- Positive busbar of a multirotor: shares the current of two battery feeds among eight motor controllers.
- Datum: plate centre, x toward the nose.
- Feed sockets with 3 mm solder pins and 8 mm bodies stand on top at (−33, ±12).
- Eight 5 mm sockets, 12 mm long, are soldered flat underneath. They point outward from radius 28 to 40, at ±14° from each of the four main directions.
- Two regulator leads, whose stripped ends need 1.5 mm holes, at (29, −22) and (22, 29).
- Held by four insulating M3 screws on a 44 mm circle, at 45° to x, on spacers 8 mm across.
- Current: 70 A in hover; 400 A for seconds, 50 A to each controller.
- Room: 93 mm across, between four metal posts on x and y, for the plate and an insulating hood round it.
- Dry air, vibration. 60 needed yearly.

Current and soldering decide this part, so it is copper, laser-cut from 1 mm sheet and thinly gold-plated so that it solders well and stays clean.

The disc is 80 mm across, which supports the outgoing sockets over their whole length. All connections lie well out from the middle, so a 30 mm centre hole removes about 6 g of copper that would carry little.

The ring is narrowest at a screw hole: 25 − 3.4 = 21.6 mm wide, so 21.6 mm². With both feeds at the tail, each side passes on the current of three controllers there. That is 150 A at peak, or 7 A/mm² for seconds, and little over 1 A/mm² in hover. The current is densest round the feed pins. Each feed brings 200 A at peak through the rim of its hole, π × 3.1 × 1 = 9.7 mm², so 21 A/mm² if the solder under the socket's body carries nothing. That warms the copper there by about 2 K a second, which it bears for seconds; in hover it is under 4 A/mm².

The feed pins get 3.1 mm holes and the regulator leads 1.5 mm ones, so these are located for soldering before the plate is fitted. The flat sockets need a jig.

The model, in CadQuery:

```python
"""Plus plate."""

import math
import cadquery as cq

BUS_D = 80
BUS_BORE = 30
BUS_T = 1
BUS_PCD = 44
FEED_AT = (-33, 12)
FEED_PIN = 3
SOLDER_HOLE = 1.5
PLUS_TAP = (29, -22)
CLEAR = {2.5: 2.9, 3: 3.4, 4: 4.5, 5: 5.5}
BOTH = (1, -1)


def polar(radius, angle):
    return radius * math.cos(math.radians(angle)), radius * math.sin(math.radians(angle))


def circle_of(diameter, count=4, start=45):
    return [polar(diameter / 2, start + 360 * k / count) for k in range(count)]


def quartered(spots):
    """The same spots in all four quarters."""
    return [p for x, y in spots for p in ((x, y), (-y, x), (-x, -y), (y, -x))]


PLUS_FEEDS = [(FEED_AT[0], s * FEED_AT[1]) for s in BOTH]


def bus_plate(feeds, tap_at):
    """Feed sockets and the regulators' leads are soldered into their holes before the plate is fitted."""
    return (
        cq.Workplane("XY")
        .circle(BUS_D / 2)
        .circle(BUS_BORE / 2)
        .pushPoints(circle_of(BUS_PCD))
        .circle(CLEAR[3] / 2)
        .pushPoints(feeds)
        .circle((FEED_PIN + 0.1) / 2)
        .pushPoints(quartered([tap_at])[:2])
        .circle(SOLDER_HOLE / 2)
        .extrude(BUS_T)
    )


result = bus_plate(PLUS_FEEDS, PLUS_TAP)
```
